A 2.5 kg battery, 90 x 200 mm, lies lengthwise on this part inside a quadcopter and presses with about 58 N at full thrust; the part also ties four ribs on the body's diagonals to one another. From the centre, x right and y rearward, it rests on a ring between radius 97 and 113 mm and on rib brackets reaching in to 62 mm, with M3 threads at radius 105 mm, 7 mm either side of each diagonal. Two 20 mm straps pass round the battery at y = ±72 mm, and a 12 x 24 mm power socket stands at (−68, 0) with M3 screws 19 mm either side in y; its leads must stay connected when the part lifts out. It leaves through a hatch of 114 mm radius whose ears reach in to x = ±88 mm, a receiver's lead rises at (56, −15), and we need 100 a year.

The deck is a 1 mm sheet of 6061-T6, laser-cut and anodised. It can be thin because the ring and the rib brackets hold it from below, and as a tie it works in its own plane.

It has a radius of 112 mm and is trimmed to 172 mm wide, so it passes the hatch's ears with 2 mm a side. Eight 3.4 mm holes, one each side of every rib, pull it down.

Three windows save mass, and the right-hand one lets the receiver's lead through. They are shaped to leave the diagonals unbroken, at least 30 mm wide beside the strap slots, because the pull from rib to opposite rib runs there.

The socket sits in a 25 mm wide notch that is open to the left edge. Unscrewed, it slides out with its leads on; a closed hole would trap them. Its two screws go into clinch nuts. The strap slots are 25 x 4 mm.

The part in CadQuery (millimetres):

```python
"""Deck. Its diagonals stay whole between the windows: they tie each rib to the one opposite."""

import math

import cadquery as cq

ARM_ANGLES = (45, 135, 225, 315)  # rear right, rear left, front left, front right
CLEAR = {2: 2.4, 2.2: 2.6, 2.5: 2.9, 3: 3.4, 4: 4.5}  # clearance holes, ISO 273
SHEET = 1
DECK_R = 112
DECK_W = 172
DECK_SCREW = (105, 7)
DECK_WINDOW, DECK_SIDE_WINDOW = [(9, 40), (34, 65), (34, 92)], [(40, 9), (67, 36), (78, 36)]  # one half of each
CLINCH_HOLE = 4.2
BATTERY = (90, 200, 65)
BELT_Y, BELT_W, BELT_T = 72, 20, 1.2  # battery straps
MAIN_AT = (-68, 0)
MAIN_BODY = (12, 24)
MAIN_SCREWS = 38


def corners(x, y):
    return [(i * x, j * y) for i in (-1, 1) for j in (-1, 1)]


def turned(x, y, angle):
    a = math.radians(angle)
    return (x * math.cos(a) - y * math.sin(a), x * math.sin(a) + y * math.cos(a))


DECK_SCREWS = [turned(DECK_SCREW[0], j * DECK_SCREW[1], a) for a in ARM_ANGLES for j in (-1, 1)]
MAIN_BOLTS = [(MAIN_AT[0], MAIN_AT[1] + j * MAIN_SCREWS / 2) for j in (-1, 1)]

window = DECK_WINDOW + [(-x, y) for x, y in DECK_WINDOW[::-1]]
side_window = [(x, -y) for x, y in DECK_SIDE_WINDOW] + DECK_SIDE_WINDOW[::-1]
windows = (
    cq.Workplane("XY")
    .polyline(window).close()
    .polyline([(-x, -y) for x, y in window]).close()
    .polyline(side_window).close()
    .extrude(SHEET)
    .edges("|Z").fillet(5)
)

# open to the edge, so that the deck comes off the battery's leads
notch = (
    cq.Workplane("XY")
    .center(MAIN_AT[0] + MAIN_BODY[0] / 2 + 1 - DECK_W / 4, MAIN_AT[1])
    .rect(DECK_W / 2, MAIN_BODY[1] + 1)
    .extrude(SHEET)
    .edges("|Z").fillet(2)
)

deck = (
    cq.Workplane("XY")
    .circle(DECK_R)
    .extrude(SHEET)
    .intersect(cq.Workplane("XY").rect(DECK_W, 2 * DECK_R + 2).extrude(SHEET))  # passes the ears of the hatch
    .edges("|Z").fillet(8)
    .cut(windows)
    .cut(notch)
    .faces(">Z").workplane(origin=(0, 0, SHEET))
    .pushPoints(corners((BATTERY[0] + BELT_T) / 2, BELT_Y))
    .slot2D(BELT_W + 5, 4, 90)
    .cutThruAll()
    .pushPoints(MAIN_BOLTS)
    .hole(CLINCH_HOLE)
    .pushPoints(DECK_SCREWS)
    .hole(CLEAR[3])
)

result = deck
```
